A turning latch that holds down a drone's battery swings on this piece, which is fixed to a flat plate by an M4 screw that must stay fully tight while the latch still turns by hand. From the plate upward it passes a 1.6 mm nylon washer, the 3.04 mm latch with its 8.1 mm hole, and a wave washer that should work at 0.7 mm height; both washers have 8.4 mm bores and are 16 mm across. If the battery is thrown upward in transport, it lifts the latch's tongue with about 50 N at 26 mm from the pivot, and 600 pieces are needed a year.

The screw needs a solid path to the plate, and the latch needs a fixed gap. A shouldered bush gives both: its barrel stands on the plate and is 5.34 mm long, exactly the washer, the latch and 0.7 mm for the wave washer. However hard the screw is tightened, the latch feels the same.

The barrel is 7.9 mm across, so the latch has 0.2 mm of play, and a 4.5 mm bore clears the screw. A 15.5 mm flange, 1.5 mm thick, holds down the wave washer. When the tongue is lifted, the latch tips about the nylon washer's far edge, 8 mm from the pivot, and presses on the flange's near edge with 50 N x (26 + 8) / (8 + 7.75) = about 110 N. Over half of the flange's root, 12.4 mm long, that is about 6 MPa of shear. Bending counts for more: the edge is 3.8 mm out from the barrel, so the root sees 110 N x 3.8 mm / (12.4 x 1.5² / 6 mm³) = about 90 MPa. Half-hard C360 bar yields at 170 MPa or more, so the flange holds.

I turn it from C360 brass bar, which runs well against the aluminium latch without grease and cuts quickly.

CAD program (CadQuery, mm):

```python
"""Latch bush."""

import cadquery as cq

CLEAR = {3: 3.4, 4: 4.5, 5: 5.5, 6: 6.6, 8: 8.4}
LATCH_R = 16
LATCH_T = 3.04
LATCH_PIVOT = 8
LATCH_WASHER = 1.6
LATCH_WAVE = 0.7
LATCH_FLANGE = 1.5
LATCH_STACK = LATCH_WASHER + LATCH_T + LATCH_WAVE


def turned(profile):
    """A round piece, from the (radius, z) corners of its half section."""
    return cq.Workplane("XZ").polyline(profile).close().revolve(360, (0, 0), (0, 1))


def latch_bush_profile():
    r, flange = LATCH_PIVOT / 2 - 0.05, LATCH_R / 2 - 0.25
    return [
        (CLEAR[4] / 2, 0),
        (r - 0.3, 0),
        (r, 0.3),
        (r, LATCH_STACK),
        (flange, LATCH_STACK),
        (flange, LATCH_STACK + LATCH_FLANGE),
        (CLEAR[4] / 2, LATCH_STACK + LATCH_FLANGE),
    ]


result = turned(latch_bush_profile())
```
